- Front half of the housing that joins a survey drone's V-tail and tail skid to its boom.
- Datum: boom axis at the joint face with the rear half; mm ahead and up.
- Boom: 16 mm tube right through, with an upward M3 thread inside it, 101 ahead, top 6.5 above the axis. Leads lie below the axis.
- Tail skid: a 4 × 28 leg from below, centred 88 ahead, top 25 below the axis, cross hole for M3 at 33 below. It brings 30 N upward, sometimes while drifting.
- Fins: 35° above level each side. Root 61 from the axis, leading edge 66 ahead, chord 172, 11% thick, symmetric, turned 6°. Each has a 4 mm rod 58 behind its leading edge, reaching 42 inward, and a clip base 18 × 20, centred 26 behind it.
- Each fin pushes about 5 N.
- Room: a propeller sweeps 59 above the axis, back to 50 ahead.
- 60 a year, outdoors.

Four things meet here at odd angles, and the boom is the only one strong enough to take their loads. So the piece is a thin shell with a direct path from each of them to a sleeve round the boom.

Sintered PA12 makes that in one piece, without a mould. The shell is 48 mm across and 0.8 mm thick. This round body stays 35 mm under the propeller; the fin stubs come nearer.

The skid's leg plugs into a socket. A 1.2 mm web carries its load up to the boom: 30 N/(28 × 1.2 mm) = 0.9 MPa. A second web stands across the first and holds the socket upright when the aircraft lands drifting.

A stub on each side continues the fin's section inward, with a bore for the rod and a flat pocket for the clip. The sleeve has windows, which save mass and let the powder out.

One sunk M3 × 16 screw holds the piece to the boom. Its tip stops 2 mm above the axis, over the leads.

The part in CadQuery (millimetres):

```python
"""Front tail cone.

x runs to the drone's left, y aft from its nose and z up from the ground; the brief's datum is at (0, 1030, 110).
"""

import math
import cadquery as cq


class Foil:
    """A tapered surface. Each line is (y at x = 0, sweep); thickness and camber are shares of the chord."""

    def __init__(self, leading, trailing, thickness, camber):
        self.leading = leading
        self.trailing = trailing
        self.thickness = thickness
        self.camber = camber


WALL = 0.8  # sintered nylon
RIB = 0.9
EDGE_R = 0.6  # trailing edges
BOND = 0.1  # room for adhesive
SLIDE = 0.2  # on diameter, round rods and tubes
LEAD_IN = 0.5  # chamfer of a rod's end and of the mouth of its bore
ROOF = 160
FLANGE_T = 1.2
SKID_T = 4
TAIL_LEG_Y, TAIL_LEG_CHORD, TAIL_LEG_TOP = 942, (18, 28), 85
TAIL_SOCKET_Z, TAIL_SOCKET_HALF, TAIL_SCREW_Z = 71, 3.7, 77
ARM_RIB = 1.3
BOOM_Z = 110
BOOM_D = 16
BOOM_Y = (594, 1145)
BOOM_SCREWS = [(929, 16, 6.2), (1138, 16, 6.2)]  # y, length, diameter of the recess
BOOM_SCREW_TIP = 2
M3_CLOSE = 3.2
CONE_D, CONE_Y, CONE_SEAM, CONE_R = 48, (906, 1147), 1030, (9, 5)
SLEEVE_WINDOWS = [(961, 1006), (1090, 1128)]  # lighten the boom's sleeve and let the powder out
DIHEDRAL, FIN_ROOT, FIN_SKEW = 35, (61, 964), 6
FIN = Foil((0, 19.8), (172, 7.5), 0.11, 0)
STUB_X = -45
FIN_RODS = [(58, 4, -42), (115, 5, -36)]  # y, diameter, inner end
FIN_PLUG_Y = 76
CLIP_Y = (26, 98)
CLIP_BASE = (18, 20, 3.2)
CLIP_TONGUE = (22, 14, 2.2)
PLUG = (10, 11, 5)
PLUG_SEAT = 11.4
PLUG_WINDOW = 8.4
M3_FREE = 3.4
UP = (0, 0, 1)
DOWN = (0, 0, -1)
AFT = (0, 1, 0)
RIGHT = (-1, 0, 0)
FAR = 1500


def about(half, middle=0):
    return middle - half, middle + half


def block(x=(-FAR, FAR), y=(-FAR, FAR), z=(-FAR, FAR)):
    """A box between limits."""
    size = [max(v) - min(v) for v in (x, y, z)]
    return cq.Workplane("XY").box(*size, centered=False).translate((min(x), min(y), min(z)))


def peg(point, way, d, length):
    """A cylinder that starts at the point."""
    return cq.Workplane(cq.Plane(point, normal=way)).circle(d / 2).extrude(length)


def lead_in(point, way, d, size=LEAD_IN):
    """Chamfers the mouth of a bore that starts at the point."""
    start = cq.Vector(*point) - cq.Vector(*way) * size
    return cq.Workplane(obj=cq.Solid.makeCone(d / 2 + 2 * size, d / 2 - size, 3 * size, start, cq.Vector(*way)))


def swept(line, x):
    return line[0] + x * math.tan(math.radians(line[1]))


def foil_point(foil, leading, trailing, q):
    """A point of the four-digit section: q runs from 1 at the upper trailing edge through 0 at the nose to -1."""
    chord, t = trailing - EDGE_R - leading, q * q
    half = 5 * foil.thickness * chord * (0.2969 * abs(q) - 0.126 * t - 0.3516 * t**2 + 0.2843 * t**3 - 0.1036 * t**4) + EDGE_R * t
    mean = foil.camber * chord * (1 - ((t - 0.4) / (0.4 if t < 0.4 else 0.6)) ** 2)
    return cq.Vector(0, leading + chord * t, mean + math.copysign(half, q))


def foil_top(foil, x, y):
    leading, trailing = swept(foil.leading, x), swept(foil.trailing, x)
    return foil_point(foil, leading, trailing, math.sqrt((y - leading) / (trailing - leading))).z


def foil_section(foil, x, inset=0):
    """The section at x; with an inset, the room inside it, which ends where the skins nearly meet."""
    leading, trailing = swept(foil.leading, x), swept(foil.trailing, x)
    end = math.sqrt(1 - (inset - 0.1) / (1.17 * foil.thickness * (trailing - leading))) if inset > 0 else 1
    shares = [(math.sin(math.pi * k / 24) + k / 12) / 2 for k in range(-12, 13)]
    points = []
    for q in (-end * share for share in shares):
        run = (foil_point(foil, leading, trailing, q - 1e-4) - foil_point(foil, leading, trailing, q + 1e-4)).normalized()
        points.append(foil_point(foil, leading, trailing, q) + cq.Vector(x, -run.z * inset, run.y * inset))
    skin = cq.Edge.makeSpline(points, parameters=shares)
    if inset:
        tail = cq.Edge.makeLine(points[-1], points[0])
    else:
        middle = (points[0] + points[-1]) * 0.5 + cq.Vector(0, 0.85 * EDGE_R, 0)
        tail = cq.Edge.makeThreePointArc(points[-1], middle, points[0])
    return cq.Wire.assembleEdges([skin, tail])


def foil_body(foil, inner, outer, inset=0):
    sections = [foil_section(foil, x, inset) for x in (inner, outer)]
    return cq.Workplane(obj=cq.Solid.makeLoft(sections, True))


def on_clip(part, y):
    """Puts a part on the flat seat of a tail clip, sunk into the fin's upper skin."""
    x = CLIP_TONGUE[0]
    slope = math.degrees(math.atan((foil_top(FIN, x, y + 5) - foil_top(FIN, x, y - 5)) / 10))
    seat = cq.Location((0, y, round(foil_top(FIN, x, y) - 0.5, 1)), (1, 0, 0), round(slope))
    return cq.Workplane(obj=part.val().moved(seat))


FIN_AT = (
    cq.Location((0, 0, BOOM_Z), (0, 1, 0), -DIHEDRAL)
    * cq.Location((*FIN_ROOT, 0), (0, 0, 1), FIN_SKEW)
)


def both(part):
    """A piece of the left fin in its place, and its image on the right."""
    left = part.val().moved(FIN_AT)
    return cq.Workplane("XY").newObject(left.Solids() + left.mirror("YZ").Solids())


def boom_screw_seat(length):
    """The screw's tip ends inside its plug in the boom, clear of the leads."""
    return BOOM_Z + BOOM_SCREW_TIP + length


def tail_cone():
    """Both halves of the cone, with the stubs that the fins plug into."""
    (front, back), radius = CONE_Y, CONE_D / 2
    chord, slot = TAIL_LEG_CHORD[1] + SLIDE, SKID_T + SLIDE

    stub_room = foil_body(FIN, STUB_X, -1.3, WALL)
    for y, *_ in FIN_RODS:
        stub_room = stub_room.cut(block((STUB_X, 0), about(ARM_RIB / 2, y), about(20)))
    clip_room = (
        cq.Workplane("YZ")
        .workplane(offset=-CLIP_BASE[0] - 1)
        .polyline([(-10.5, -1), (10.5, -1), (17, 6), (-17, 6)])
        .close()
        .extrude(CLIP_BASE[0] + 1)
    )
    for y in CLIP_Y:
        stub_room = stub_room.cut(on_clip(clip_room, y))
    stub_room = stub_room.cut(
        block((-PLUG_SEAT, 0), about(PLUG[1] / 2 + BOND + RIB, FIN_PLUG_Y), about(PLUG[2] / 2 + BOND + RIB))
    )

    stub = foil_body(FIN, STUB_X, 0)
    for y in CLIP_Y:
        stub = stub.cut(on_clip(block((-CLIP_BASE[0] - BOND, 1), about(CLIP_BASE[1] / 2 + BOND), (0, 6)), y))

    inner = radius - WALL
    room = (
        cq.Workplane("XY", origin=(0, 0, BOOM_Z))
        .polyline([
            (0, front + 1.2), (16, front + 1.2), (20.5, front + 3.3), (inner, front + CONE_R[0]),
            (inner, back - 7), (17, back - 1.5), (0, back - 1.5),
        ])
        .close()
        .revolve(360, (0, 0, 0), (0, 1, 0))
        .union(both(stub_room))
        .cut(peg((0, front, BOOM_Z), AFT, BOOM_D + SLIDE + 2 * WALL, back - front))
    )
    window = [(BOOM_D, -10), (1, 0), (BOOM_D, 10)]
    for start, end in SLEEVE_WINDOWS:
        room = room.union(
            cq.Workplane("XZ")
            .workplane(offset=-end)
            .polyline([(side * x, BOOM_Z + side * z) for side in (1, -1) for x, z in window])
            .close()
            .extrude(end - start)
        )
    for y, _, recess in BOOM_SCREWS:
        room = room.cut(
            cq.Workplane("XY", origin=(0, y, BOOM_Z)).polygon(4, recess + 7).extrude(ROOF - BOOM_Z)
        )
    for y, d, inner_end in FIN_RODS:
        room = room.cut(both(block((inner_end - 6, 0), about(d / 2 + 1.1, y), about(d / 2 + 1.1))))
    room = (
        room.cut(block(y=about(FLANGE_T, CONE_SEAM)))
        # leads the tail skid's load to the boom
        .cut(block(about(FLANGE_T / 2), about(chord / 2, TAIL_LEG_Y), (0, BOOM_Z)))
        # holds its socket upright in a drifting landing
        .cut(block(y=about(WALL / 2, TAIL_LEG_Y), z=(0, BOOM_Z)))
    )

    # the tail skid's socket
    socket = (
        cq.Workplane("XY", origin=(0, TAIL_LEG_Y, TAIL_SOCKET_Z))
        .rect(2 * TAIL_SOCKET_HALF, chord + 2 * TAIL_SOCKET_HALF - slot)
        .extrude(BOOM_Z - TAIL_SOCKET_Z)
        .edges("|Z")
        .fillet(2)
    )
    cone = (
        peg((0, front, BOOM_Z), AFT, CONE_D, back - front)
        .faces("<Y").edges().fillet(CONE_R[0])
        .faces(">Y").edges().fillet(CONE_R[1])
        .union(both(stub))
        .union(socket)
        .cut(room)
        .cut(block(about(slot / 2), about(chord / 2, TAIL_LEG_Y), (0, TAIL_LEG_TOP)))
        .cut(peg((TAIL_SOCKET_HALF, TAIL_LEG_Y, TAIL_SCREW_Z), RIGHT, M3_FREE, 2 * TAIL_SOCKET_HALF))
        .cut(peg((0, front, BOOM_Z), AFT, BOOM_D + SLIDE, BOOM_Y[1] - front + 0.3))
        .cut(lead_in((0, front, BOOM_Z), AFT, BOOM_D + SLIDE))
    )
    for x in about(13):
        cone = cone.cut(peg((x, CONE_SEAM - 2, BOOM_Z - 9), AFT, 11, 4))  # lightening
    # sunk screws that pin the boom and draw it tight against its sleeve; without them the boom slides out
    for y, length, recess in BOOM_SCREWS:
        seat = (0, y, boom_screw_seat(length))
        cone = cone.cut(peg(seat, UP, recess, 30)).cut(peg(seat, DOWN, M3_CLOSE, length))
    for y, d, inner_end in FIN_RODS:
        cone = cone.cut(both(peg((1, y, 0), RIGHT, d + SLIDE, 1.5 - inner_end)))
        cone = cone.cut(both(lead_in((0, y, 0), RIGHT, d + SLIDE)))
    # a pocket whose floor stops the connector, with a window that passes the plug on its lead
    plug_z = about(PLUG[2] / 2 + BOND)
    cone = cone.cut(both(block(about(PLUG[0]), about(PLUG[1] / 2 + BOND, FIN_PLUG_Y), plug_z)))
    return cone.cut(both(block(about(PLUG[0] + 4), about(PLUG_WINDOW / 2, FIN_PLUG_Y), plug_z)))


result = tail_cone().intersect(block(y=(0, CONE_SEAM)))
```
